Upper half of the camera case under a small quadcopter. Heights are from the case's seam, positions from the craft's centre. The lower half runs from 16.5 mm aft to 25.4 mm forward, 23.6 mm wide, plus a 5.4 mm aerial tube, split at the seam, 14.3 mm to the right, from 16 mm aft to 14 mm forward. The aerial's 0.8 mm lead leaves the case on the seam, 24.7 mm forward and 8.3 mm to the right, slanting outward by 35°, and enters the tube's front end. The lower half has holes for 1.4 mm tapping screws 20.4 mm forward, 8.6 mm to either side. A 19.2 mm wide board lies 0.1 mm under the seam, must be kept down and gives off 1.1 W. The belly is 11.3 mm up; two 3.7 mm bosses come down from it on the centre line, 7.8 mm aft and 6.4 mm forward. Four skids at 9.5 mm height, 7.3 to 8.3 mm off centre, about 10 mm aft and 13 mm forward, carry a 20 N landing. A lens block, 10.4 mm wide, rises 3.1 mm in the front wall. A finished supply lead leaves at the left, over a 4.4 mm wide, 3.8 mm high tongue 3.5 mm forward.

The case has to close over a lead that already carries its plug, so the lead's slot is open to the seam, and the lower half's tongue fills it from below.

It is moulded in ABS with 1 mm walls, parted at the seam. Above a shoulder the sides slope inward to a narrower roof. Three vents in each slope, for the board's heat, can therefore be formed in the mould's own direction, with no slide.

The roof is at the skids' height, 9.5 mm, and a raised pad fills the space to the belly, less 0.1 mm. Two 3.95 mm holes let the belly's bosses through.

Ribs 1 mm thick stand near the skids, 11 mm aft and 13 mm forward. They stiffen the roof there for a landing, and their feet keep the board down with 0.1 mm of play.

Two bosses with 1.1 mm pilots take the screws from below. The front is cut out for the lens block, with 0.12 mm a side. A slot above the lens and a small peak on each side complete the hood.

The part in CadQuery (millimetres):

```python
"""Camera top. Heights here are from the floor, with the seam at 6.8; x points forward and y to the left."""

import math
import cadquery as cq

WALL = 1.0
PILOT = 1.1
BOSS = 3.3
CAM = dict(rear=-16.5, front=25.4, half=11.8, r=3.6, bottom=1.4, seam=6.8, shoulder=11.2, top=16.3)
CAM_ROOF = dict(rear=-13.5, front=16.5, half=8.6, r=2.5)
CAM_PAD = dict(rear=-11.2, front=12.0, half=6.6, top=18.0)
CAM_VENTS = (-8, -4.5, -1)
CAM_MOUNTS = (-7.8, 6.4)
CAM_WIRES = [(x, 8.3) for x in (2.0, 3.5, 5.0)]  # plus, minus, shutter
CAM_SLOT = (CAM_WIRES[0][0] - 0.8, CAM_WIRES[-1][0] + 0.8, 8.3, 10.6)  # for the supply lead, open to the seam: its ends, its inner edge and the top of the tongue that shuts it
CAM_STUD = (22.2, 24.8, 6.8, 9.0)  # a small peak on each side of the hood
COAX_EXIT = (24.7, -8.3)
CAM_SCREWS = [(20.4, 8.6), (20.4, -8.6)]
CAM_BOARD = dict(rear=-14.2, front=16.4, half=9.6, z=5.9, t=0.8, r=2.0, hole=5.3)
CAM_RIBS = (-11.0, 13.0)
AERIAL = dict(y=-14.3, d=5.4, rear=-16.0, front=14.0)
LENS_BLOCK = dict(rear=23.2, front=27.4, half=5.2, bottom=1.9, top=9.9)
TAIL_SLOT = (22.2, 23.6, -4.0, 4.0)  # above the lens, where its flexible tail shows


def lean(degrees):
    return math.tan(math.radians(degrees))


def frame(x0, x1, y0, y1, z, r=0.0):
    """A level rectangle with round corners."""
    wire = cq.Wire.makePolygon([(x0, y0, z), (x1, y0, z), (x1, y1, z), (x0, y1, z)], close=True)
    return wire.fillet2D(r, wire.Vertices()) if r else wire


def loft(*wires):
    return cq.Workplane(obj=cq.Solid.makeLoft(list(wires), True))


def pad(x0, x1, y0, y1, z0, z1, r=0.0, draft=1.0):
    """A rib, pad or pocket with these sizes at z0, that narrows toward z1 (or widens, with a negative draft)."""
    less = abs(z1 - z0) * lean(draft)
    return loft(
        frame(x0, x1, y0, y1, z0, r),
        frame(x0 + less, x1 - less, y0 + less, y1 - less, z1, r and max(r - less, 0.1)),
    )


def both_sides(shape):
    return shape.union(shape.mirror("XZ"))


def case_frame(z, less=0.0, size=CAM):
    return frame(size["rear"] + less, size["front"] - less, less - size["half"], size["half"] - less, z, size["r"] - less)


def aerial_rod(d, x0, x1):
    """A round bar on the aerial's axis."""
    return cq.Workplane("YZ", origin=(x0, AERIAL["y"], CAM["seam"])).circle(d / 2).extrude(x1 - x0)


def aerial_pod(less=0.0):
    """The round housing of the aerial on the case's right side."""
    a = AERIAL
    r = a["d"] / 2 - less
    return aerial_rod(2 * r, a["rear"] + less, a["front"] - less).edges("%CIRCLE").fillet(r - 0.9)


def hood(less):
    """The upper half's outside, or its inside."""
    c = CAM
    return loft(
        case_frame(c["seam"] - less / 2, less),
        case_frame(c["shoulder"] - 0.6 * less, 1.02 * less + 0.15),
        case_frame(c["top"] - 1.1 * less, 0.6 * less, CAM_ROOF),
    )


def camera_top_skin():
    c, p = CAM, CAM_PAD
    above_seam = cq.Workplane("XY", origin=(0, 0, c["seam"])).box(100, 100, 30, centered=(True, True, False))
    return (
        hood(0)
        .union(pad(p["rear"], p["front"], -p["half"], p["half"], c["top"], p["top"], 2, 3))
        .union(aerial_pod().intersect(above_seam))
        .union(pad(AERIAL["rear"] + 5, AERIAL["front"] - 2, AERIAL["y"], -10, c["seam"], c["seam"] + 2.0))
        .union(both_sides(pad(*CAM_STUD, c["shoulder"], c["shoulder"] + 1.5, draft=25)))
    )


def camera_top_room():
    c, p = CAM, CAM_PAD
    return (
        hood(WALL)
        .union(pad(p["rear"] + WALL, p["front"] - WALL, WALL - p["half"], p["half"] - WALL, c["top"] - 1.2 * WALL, p["top"] - 1.1 * WALL, 1, 3))
        .union(aerial_pod(WALL))
    )


def camera_top_bosses():
    """Screw bosses, and ribs that hold the board down. Inside"""
    c = CAM
    x, y = CAM_SCREWS[0]
    bosses = pad(x - BOSS / 2, x + BOSS / 2, y - BOSS / 2, c["half"] + 2, c["seam"], c["top"], 1.5, -0.7)
    for x in CAM_RIBS:
        bosses = bosses.union(pad(x - 0.5, x + 0.5, CAM_BOARD["half"] - 1.2, c["half"], c["seam"], c["top"], draft=-0.6))
    return both_sides(bosses.intersect(hood(WALL / 2)))


def camera_top_pilots():
    z = CAM["seam"] - 0.3
    screws = cq.Workplane("XY", origin=(0, 0, z)).pushPoints(CAM_SCREWS).circle(PILOT / 2).extrude(5.1)
    # Where the aerial's lead enters its housing.
    aerial_notch = aerial_rod(1.1, AERIAL["front"] - 2, AERIAL["front"] + 1)
    lens_gap = pad(LENS_BLOCK["rear"] - 0.1, 30, -LENS_BLOCK["half"] - 0.12, LENS_BLOCK["half"] + 0.12, LENS_BLOCK["top"], z, draft=-1)
    coax_notch = (
        pad(-1.6, 1.6, -0.55, 0.55, CAM["seam"] + 0.82, z, draft=-2)
        .rotate((0, 0, 0), (0, 0, 1), -35)
        .translate((*COAX_EXIT, 0))
    )
    return [screws, aerial_notch, lens_gap, coax_notch]


def camera_top_openings():
    """Vents in the sloping sides, the slot above the lens, holes for the belly's two bosses, and the slot that passes over the supply lead."""
    vents = [both_sides(pad(x - 0.5, x + 0.5, 8.9, 10.6, 10.4, 17, 0.3, -1)) for x in CAM_VENTS]
    tail_slot = pad(*TAIL_SLOT, 10.5, 15, 0.4, -1)
    mounts = [
        cq.Workplane(obj=cq.Solid.makeCone(3.95 / 2, 3.95 / 2 + 2.5 * lean(1), 2.5, cq.Vector(x, 0, 16.5)))
        for x in CAM_MOUNTS
    ]
    lead_slot = pad(*CAM_SLOT[:3], CAM["half"] + 2, CAM["seam"], 17, 0.5, -1)
    return [*vents, tail_slot, *mounts, lead_slot]


case = camera_top_skin().cut(camera_top_room()).union(camera_top_bosses())
for tool in camera_top_pilots() + camera_top_openings():
    case = case.cut(tool)

result = case
```
